Please design the spring leaf of a damper's compression valve. Three identical leaves lie on each other in every damper, so we need 180,000 a year.

They close the underside of a valve body. Measured from its axis, an oil gallery runs from 5.2 to 9.2 mm radius, and the seat round it from 9.2 to 9.8 mm. Return ports start at 10 mm and must stay open. A notch in the body, 1.5 mm wide and 0.4 mm deep, crosses the seat and bleeds oil past the closed leaves. The hub inside the gallery is recessed 0.05 mm further into the body than the seat. An 8 mm rivet shank passes through the stack.

Below the leaves come a spacer, 10.3 mm across and 0.35 mm thick, and a stiff washer, 20 mm across, which limits the bend. Notch and leaves together should pass 34 ml/s of oil at about 15 bar, from minus 40 to 100 °C.

The leaf is a flat ring, 20 mm across, with an 8.2 mm hole that slips over the rivet. At 10 mm radius it covers the whole seat and ends where the return ports begin.

I choose 0.25 mm hardened spring strip. The leaf bends over the spacer's edge, on an arm of 10 − 5.15 = 4.85 mm, until its rim meets the washer 0.35 mm below. A simple strip would then see 1.5 × 206,000 × 0.25 × 0.35 / 4.85² = 1,150 MPa, but a ring bends most sharply at its inner edge, the more so as the oil presses on all of it and not just on its rim. The plate formula for a ring clamped at 5.15 mm radius, under even pressure, gives 11.7 × 206,000 × 0.25 × 0.35 / 10² = 2,110 MPa. No leaf of 1,900 MPa strip bears that: pressed down to the washer, it would stay bent. This valve's spacer must therefore be 0.25 mm thick, not 0.35, which lowers the stress to 11.7 × 206,000 × 0.25 × 0.25 / 10² = 1,510 MPa and still lets the leaves lift 0.25 − 0.05 = 0.2 mm off their seat. Strip hardened to a tensile strength of 1,900 MPa, which must be ordered, bears that now and then, but not at every stroke. At 34 ml/s the leaves lift only a few hundredths of a millimetre. One leaf as stiff as all three would be 0.36 mm thick and, with the thinner spacer, see 11.7 × 206,000 × 0.36 × 0.25 / 10² = 2,170 MPa, which is too much.

The sunk hub bends the leaves onto their seat when they are clamped. Blanking suits the quantity; tumbling then removes the burr, which would hold the valve open. The opening pressure is to be tested on a flow bench.

CAD program (CadQuery, mm):

```python
"""Compression shim."""

import cadquery as cq

SPIGOT_D = 8
STACK_PLAY = 0.2
COMPRESSION_SHIM_T = 0.25
SHIM_D = 20
STACK_BORE = SPIGOT_D + STACK_PLAY
d = SHIM_D
bore = STACK_BORE
length = COMPRESSION_SHIM_T

result = cq.Workplane("XY").circle(d / 2).circle(bore / 2).extrude(length)
```
